We need the removable panel that closes the side of a tall cabinet, two per cabinet and 400 a year. Installers lift it off by hand.

Datum: the middle of the side, at the cabinet's lower edge. The frame behind is flat, with M5 tapped holes at 0 and ±428 mm, at heights 18 and 2,080, and at ±613 mm, at heights 240 and 1,940. Corner covers of 1.5 mm sheet lie on the same plane with their edges at ±628. Each has a wing that reaches in to ±583 between heights 705 and 1,445, widening to 660 and 1,490 at its root. The roof's folded side ends at height 2,100. Seams should look even, about 1 mm.

Two hanging hooks will be welded to the back at ±214, near the top. Indoor use; it carries only itself.

The panel only closes a flat frame, so it stays flat: 1.5 mm DC01 sheet, flush with the covers beside it. It measures 1,254 × 2,099 mm, which leaves 1 mm to the covers and to the roof. At about 30 kg it is already a load for two people, a reason not to go thicker.

Each long edge has a tapered notch 45 mm deep that follows the cover's wing, set in by the same 1 mm; on its slanted ends that leaves 0.7 mm. Ten 7 mm holes give an M5 screw 1 mm of play all round, enough for a welded frame. The outermost are 14 mm from the edge.

It is laser-cut with no folds. Since it is lifted by its edges, these are brushed to a 0.3 mm break on both sides. Powder coating comes after the hooks are welded on, so that their welds are covered too.

CAD program (OpenSCAD, mm):

```openscad
/*
Side panel.

The origin is on the outer face at the cabinet's mid-height, 1,075 mm above the brief's datum; +X points outward.
TOP, BOTTOM and the screws' heights count from the floor, 140 mm below that datum.
*/

$fn = 96;
eps = 0.01;

TOP = 2290;
BOTTOM = 140;
HEIGHT = TOP - BOTTOM;
MID = (TOP + BOTTOM) / 2;
SHEET = 1.5;
SEAM = 1;
EDGE = 0.3;  // break on the cut edges of the outer sheets, brushed in the flat
FACE_Y = 728;
COVER_W = 100;
// depth, and half heights at root and tip
WING = 45;
WING_ROOT = 415;
WING_TIP = 370;
ROOF_DROP = 50;
SIDE_SCREW_Y = 613;
SIDE_SCREW_Z = [380, 947, 1513, 2080];
RAIL_SCREW_Y = [-428, 0, 428];
LOW_SCREW_Z = 158;
HIGH_SCREW_Z = 2220;
PANEL_HOLE = 7;

PANEL_SCREWS = [
    for (y = RAIL_SCREW_Y, z = [LOW_SCREW_Z, HIGH_SCREW_Z]) [y, z],
    for (s = [-1, 1], i = [0, 3]) [s * SIDE_SCREW_Y, SIDE_SCREW_Z[i]]
];

half = FACE_Y - COVER_W - SEAM;
top = HEIGHT / 2 - ROOF_DROP - SEAM;

module outline() {
    translate([-half, -HEIGHT / 2])
        square([2 * half, top + HEIGHT / 2]);
}

// recess for the wing, its flanks carried on past the panel's side
module wing_outline() {
    polygon([
        [half - WING, -WING_TIP],
        [half + WING, WING_TIP - 2 * WING_ROOT],
        [half + WING, 2 * WING_ROOT - WING_TIP],
        [half - WING, WING_TIP]
    ]);
}

// sheet lying flat, centred on its thickness, with broken edges
module blank() {
    hull() {
        linear_extrude(SHEET - 2 * EDGE, center = true) outline();
        linear_extrude(SHEET, center = true) offset(delta = -EDGE) outline();
    }
}

// cutter that flares at both faces to break the recess's edges
module wing_cutter() {
    linear_extrude(SHEET + 2 * eps, center = true) wing_outline();
    for (m = [0, 1])
        mirror([0, 0, m])
            hull() {
                translate([0, 0, SHEET / 2 - EDGE])
                    linear_extrude(eps) wing_outline();
                translate([0, 0, SHEET / 2])
                    linear_extrude(eps) offset(delta = EDGE) wing_outline();
            }
}

module side_panel() {
    translate([-SHEET / 2, 0, 0])
        rotate([90, 0, 90])
            difference() {
                // the cut edges on both sides, but not the round holes
                blank();
                for (m = [0, 1])
                    mirror([m, 0, 0]) wing_cutter();
                for (p = PANEL_SCREWS)
                    translate([p[0], p[1] - MID, 0])
                        cylinder(d = PANEL_HOLE, h = SHEET + 2 * eps, center = true);
            }
}

side_panel();
```
